Fitters need to read a robot's shoulder angle by eye, to within a degree, over 5° to each side of zero. A fixed pointer ends 100 mm from the shoulder axis and 1 mm in front of the scale wanted here, which rides on the upper arm. Its seat is a milled pad, about 22 mm along the arm by 62 mm across, centred 108 mm from the axis and 5 mm to the left of the arm's centre line, as one faces the scale with the arm upright; zero lies on that line. The pad has two M3 threads 50 mm apart across the arm. Spatter and dust settle on it and get wiped off, so the marks must last. One goes on each of 300 robots a year.

Marks that survive wiping have to be cut in, not printed. A laser engraves the scale and cuts the outline in one set-up, from 1 mm aluminium sheet that needs no paint.

One degree at 100 mm radius is 100 × π / 180 = 1.75 mm, so the ticks stand 1.75 mm apart. Straight, parallel ticks are good enough: at 5° the pointer is off by only 0.03 mm.

There are eleven ticks: 12 mm long at zero, 8 mm at 5° and 5 mm between, so zero is found at a glance. The zero tick is 5 mm off the plate's middle, because the pad is. The ticks begin 1 mm from the edge nearest the axis, at 99 mm radius, so each one runs past the pointer. The plate is 60 × 20 mm with two 3.4 mm holes.

CAD program (CadQuery, mm):

```python
"""Zero plate. The origin is in the middle of its back; +y points to the shoulder axis, and the scale faces +z."""

import cadquery as cq

CLEAR = {3: 3.4, 4: 4.5, 5: 5.5, 6: 6.6, 8: 9, 10: 11, 12: 13.5}
ZERO_PLATE, ZERO_PLATE_AT, ZERO_PLATE_SCREWS, ZERO_TICK = (60, 20, 1), (108, -5), 50, 1.75  # a tick a degree

ZERO_TICKS = [(ZERO_PLATE_AT[1] + k * ZERO_TICK, 12 if k == 0 else 8 if k % 5 == 0 else 5) for k in range(-5, 6)]  # place and length; at zero the long one stands at the pointer

scale = (
    cq.Workplane("XY")
    .box(*ZERO_PLATE, centered=(True, True, False))
    .edges("|Z")
    .fillet(2)
    .faces(">Z")
    .workplane(origin=(0, 0, 0))
    .rarray(ZERO_PLATE_SCREWS, 1, 2, 1)
    .hole(CLEAR[3])
)

for x, length in ZERO_TICKS:
    tick = cq.Workplane("XY").box(0.3, length, 0.3, centered=(True, False, False))
    scale = scale.cut(tick.translate((x, ZERO_PLATE[1] / 2 - 1 - length, ZERO_PLATE[2] - 0.3)))

result = scale
```
